When a spraying drone is folded, its motors hang with their outer side toward the ground. That side needs protection from kerbs and knocks, without shutting off cooling air.

Datum: motor axis, and the seat formed by four M3 bosses under the motor at (±11.5, ±11.5) mm. The arm lies toward −x.

- The motor is 91 mm in diameter and reaches from 6 to 80 mm above the seat.
- Its flat underside is 8.5 mm above the seat, inside an edge at 42 mm radius.
- The propeller sweeps from 80 mm above the seat upward, outside the motor.
- A 33 mm square flange of the spray rod is screwed on from below by the same screws. It has a small gate mark in its middle.
- Cover at least 120° of the outer side.
- Outdoors, with pesticide; 12,000 a year.

An open cage lets air through and bends before it breaks. Glass-filled nylon is tough enough, and at this number a mould pays.

A 33 mm square pad, 3 mm thick, lies between bosses and rod flange and shares their screws. A shallow well clears the gate mark. Five spokes, tapering from 16 to 6 mm, run out to a rim and carry five bars over 136°. The bars lean outward: they stand about 9 mm off the motor at its foot and 13 mm at the top, which is room to give at a knock and draft for the mould. A rail joins their tops 64 mm above the seat, with a knob at each end, 12 mm or more below the propeller.

Each outer spoke has a prong that ends 0.5 mm under the motor. A hard knock closes this gap, and the motor's underside then supports the spoke.

The part in build123d (millimetres):

```python
"""Motor guard. Five tapered spokes in a rim carry five bars and a rail; the outer spokes have a prong that bears on the motor's cover at a knock. z = 0 is the height of the arm's axis, 48 mm above the seat."""

import math
from build123d import *

DRAFT = 1.5
CLEAR = {3: 3.4, 4: 4.5, 5: 5.5}
BASE_BOTTOM = -37
COVER_T, COVER_BOSS = 2.5, 8.5
ROD_SCREWS = [(x * 11.5, y * 11.5) for x in (-1, 1) for y in (-1, 1)]
GUARD_Z = BASE_BOTTOM - COVER_T - COVER_BOSS
GUARD_T, GUARD_TOP, GUARD_R, GUARD_TOP_R, GUARD_SPAN = 3, 16, 58, 63, 68
SPOKE_W, BAR_SIZE, GUARD_RIM = (16, 6), (4.5, 5.4), (52, 56)  # spokes at hub and bar; bars, radial and across; radii of the rim
RAIL_SIZE, KNOB_D, KNOB_H, PRONG_R, PRONG_H, PRONG_T = (3.5, 4), 8, 4, (27, 36, 38.5), 8, 3
WELL_D, WELL_DEPTH = 9, 0.6  # the well clears the gate scar of the rod holder
GUARD_BARS = [GUARD_SPAN * k / 2 for k in range(-2, 3)]
HOLDER_FLANGE = 33
UP = (0, 0, 1)
ON_END = (Align.CENTER, Align.CENTER, Align.MIN)


def sin(degrees):
    return math.sin(math.radians(degrees))


def cos(degrees):
    return math.cos(math.radians(degrees))


def tan(degrees):
    return math.tan(math.radians(degrees))


def polar(r, degrees):
    return r * cos(degrees), r * sin(degrees)


def outline(points, plane=Plane.XY, radius=0):
    """A polygon on a plane, its corners rounded."""
    with BuildSketch(plane) as sketch:
        with BuildLine():
            Polyline(points, close=True)
        make_face()
        if radius:
            fillet(sketch.vertices(), radius)
    return sketch.sketch


def spin(points, axis=Axis.Z, mode=Mode.ADD):
    """Revolves (radius, length) points about X or Z."""
    flat = [(x, r) for r, x in points] if axis == Axis.X else points
    revolve(outline(flat, Plane.XZ), axis, mode=mode)


def peg(at, along, d, length, taper=0, mode=Mode.ADD):
    """A round boss or core from a point, narrowing by taper degrees."""
    with Locations(Plane(origin=at, z_dir=along)):
        if taper:
            Cone(d / 2, d / 2 - length * tan(taper), length, align=ON_END, mode=mode)
        else:
            Cylinder(d / 2, length, align=ON_END, mode=mode)


GUARD_CONE = [(GUARD_R, GUARD_Z), (GUARD_TOP_R, GUARD_TOP)]


def sector(inner, outer, half_angle, z=0):
    with BuildSketch(Plane.XY.offset(z)) as plan:
        with BuildLine():
            rim = [CenterArc((0, 0), r, -half_angle, 2 * half_angle) for r in (inner, outer)]
            for end in (0, 1):
                Line(rim[0] @ end, rim[1] @ end)
        make_face()
    return plan.sketch


(deep, wide), (root, tip), (foot, peak, back) = BAR_SIZE, SPOKE_W, PRONG_R
spokes = [Rot(0, 0, angle) for angle in GUARD_BARS]
with BuildPart() as bars:
    with BuildSketch(Plane.XY.offset(GUARD_Z)):
        with Locations([spoke * Pos(GUARD_R, 0, 0) for spoke in spokes]):
            Rectangle(20, wide)
    extrude(amount=GUARD_TOP - GUARD_Z, taper=0.8)
    spin([*GUARD_CONE, (GUARD_TOP_R - deep, GUARD_TOP), (GUARD_R - deep, GUARD_Z)], mode=Mode.INTERSECT)
with BuildPart() as rail:
    spin([(0, GUARD_TOP), (GUARD_TOP_R + RAIL_SIZE[0] - 0.2, GUARD_TOP), (GUARD_TOP_R + RAIL_SIZE[0], GUARD_TOP - RAIL_SIZE[1]), (0, GUARD_TOP - RAIL_SIZE[1])])
    extrude(sector(GUARD_R, 2 * GUARD_R, GUARD_SPAN + 1, GUARD_TOP - RAIL_SIZE[1]), RAIL_SIZE[1], dir=UP, mode=Mode.INTERSECT)
    for side in (1, -1):
        peg((*polar(GUARD_TOP_R + 0.5, side * GUARD_SPAN), GUARD_TOP - RAIL_SIZE[1]), UP, KNOB_D, RAIL_SIZE[1] + KNOB_H, DRAFT)
    fillet(rail.edges().group_by(Axis.Z)[-1], 1.5)
    spin([(0, GUARD_Z), *GUARD_CONE, (GUARD_TOP_R + 0.3, GUARD_TOP + KNOB_H), (0, GUARD_TOP + KNOB_H)], mode=Mode.SUBTRACT)
with BuildPart() as piece:
    with BuildSketch(Plane.XY.offset(GUARD_Z)):
        RectangleRounded(HOLDER_FLANGE, HOLDER_FLANGE, 5)
        with Locations(spokes):
            add(outline([(0, -root / 2), (GUARD_R, -tip / 2), (GUARD_R, tip / 2), (0, root / 2)]))
        add(sector(*GUARD_RIM, GUARD_SPAN))
        Circle(GUARD_R, mode=Mode.INTERSECT)
        with Locations(ROD_SCREWS):
            Circle(CLEAR[3] / 2, mode=Mode.SUBTRACT)
    extrude(amount=-GUARD_T)
    for spoke in (spokes[0], spokes[-1]):
        for start, z, by in ((foot, 0, 0), (peak, PRONG_H, PRONG_H * tan(DRAFT))):
            with BuildSketch(Plane(spoke).offset(GUARD_Z + z)):
                with Locations((start, 0)):
                    Rectangle(back - by - start, PRONG_T - 2 * by, align=(Align.MIN, Align.CENTER))
        loft(ruled=True)
    add([bars.part, rail.part])
    peg((0, 0, GUARD_Z - GUARD_T), UP, WELL_D, WELL_DEPTH, 45, Mode.SUBTRACT)

result = piece.part
```
